- Job: the long side of the floor frame under a 3 m display spider.
- Frame: 720 x 440 mm outside. At both ends the side meets a 40 x 40 x 2 mm square tube at a right angle, flush on all faces.
- A cross tube of the same section butts against the inner face, 75 mm ahead of mid-length.
- An 80 mm square plate lies under each corner and rests on a block.
- Load: about 0.6 kN up or down at the cross tube, with someone pushing on the figure.
- Outdoors, in rain.
- 40 a year.

The side spans 680 mm between corner centres. With 0.6 kN near the middle the moment is at most 0.6 × 680 / 4 = 102 N m. A 40 x 40 x 2 mm tube has a section modulus of about 3,500 mm³, so the stress is some 29 MPa. S355 has ample reserve, and matching the neighbours' section keeps the corners flush.

I saw it from stock tube with a 45° mitre at each end, 720 mm over the long face. A mitre closes both tubes at the corner, so no open end needs a cap against rain, and the seam runs round the joint. The cross tube butts on a plain face and the corner plates weld on below, so the rail needs no holes. Two saw cuts finish it.

CAD program (CadQuery, mm):

```python
"""Stand rail."""

import math
import cadquery as cq

TUBE_WALL, TUBE_CORNER = 2, 4  # square tube
STAND_TUBE = 40
STAND_LENGTH = 720


def tan(a):
    return math.tan(math.radians(a))


size = STAND_TUBE
length = STAND_LENGTH - STAND_TUBE
start = 45
end = -45


def bar(width, corner):
    return (
        cq.Workplane("YZ", origin=(-size, 0, 0))
        .rect(width, width)
        .extrude(length + 2 * size)
        .edges("|X")
        .fillet(corner)
    )


tube = bar(size, TUBE_CORNER).cut(bar(size - 2 * TUBE_WALL, TUBE_CORNER - TUBE_WALL))

# mitred ends
mitre = (
    cq.Workplane("XY")
    .polyline(
        [
            (-size * tan(start), -size),
            (length - size * tan(end), -size),
            (length + size * tan(end), size),
            (size * tan(start), size),
        ]
    )
    .close()
    .extrude(size, both=True)
)

result = tube.intersect(mitre)
```
